- This line carries oil from a tee at the rear of a furnace's base to the hose of the right tilt cylinder.
- Datum: the line's seat in the tee; x to the right, y forward, z up. The tee's socket takes a 22 mm pipe, 12 mm deep.
- The far end sits in a like socket at x 1228, y 814, z 28 mm, and points along the last run.
- Between them is the base's rear channel. Its web lies at y 40 to 49 mm and has a 56 mm hole at x 1228, z 4 mm. Its flanges reach back to y -26 mm.
- The right beam's wall is at x 1268 mm.
- Clamps for 22 mm pipe stand at x 1081 mm, and 510 mm along the forward run from the corner.
- Oil: 110 bar, up to 29 l/min, in both directions.
- Sparks and hot slag nearby, so leaks are dangerous.
- 60 a year.

- Near hot slag every joint is a possible fire, so the whole way from tee to hose is one bent pipe. Only its two ends are joined, by welding in their sockets.
- It is S235 hydraulic tube, 22 × 3 mm, painted. At 110 bar the wall sees 11 MPa × 22 / (2 × 3) = 40 MPa, which leaves room for pressure shocks and for thinning in the bend.
- The bore is 16 mm, or 201 mm². Even the full 29 l/min flows at only 2.4 m/s.
- There is one bend, with a radius of 45 mm. It begins behind the channel's web and ends within the web's thickness, so the pipe passes the hole straight and near its middle. With a radius of 100 mm it would still be 20 mm off line there, and would hit the hole's edge.
- The forward run climbs 28 mm to meet the hose's union. Both runs are otherwise straight, for the clamps.

The part in build123d (millimetres):

```python
"""Long oil pipe."""

from build123d import *

BASE_TUBE = (200, 200, 8, 16)
CHANNEL_200 = (75, 200, 9)
TUBE = BASE_TUBE[0]
SIDE_X = 850  # side beams, pedestals, cylinders and stands
INNER_X = SIDE_X - TUBE / 2
BASE_REAR = -740
OIL_PIPE, OIL_BEND = (22, 3), 45
OIL_Y, OIL_Z = -714, 52
OIL_END_Y, OIL_END_Z = 100, 80
TEE_X, TEE_L, TEE_SOCKET = -534, 56, 12
OIL_CLAMP = (30, 70, 24)
CLAMP_FOOT_T = BASE_REAR + CHANNEL_200[0] - CHANNEL_200[2] - OIL_Y - OIL_CLAMP[2]
OIL_X = INNER_X - CLAMP_FOOT_T - OIL_CLAMP[2]


def swept(path, outside, bore=0):
    with BuildPart() as tube:
        with BuildSketch(Plane(origin=path @ 0, z_dir=path % 0)):
            Circle(outside / 2)
            if bore:
                Circle(bore / 2, mode=Mode.SUBTRACT)
        sweep(path=path)
    return tube.part


def bent_path(corners, radius):
    with BuildLine() as path:
        FilletPolyline(*corners, radius=radius)
    return path.wire()


def oil_path(side):
    """From its seat in the tee, round the corner and through the rear beam."""
    x = side * OIL_X - TEE_X - side * (TEE_L / 2 - TEE_SOCKET)
    return bent_path([(0, 0, 0), (x, 0, 0), (x, OIL_END_Y - OIL_Y, OIL_END_Z - OIL_Z)], OIL_BEND)


size = OIL_PIPE
path = oil_path(1)

outside, wall = size

result = swept(path, outside, outside - 2 * wall)
```
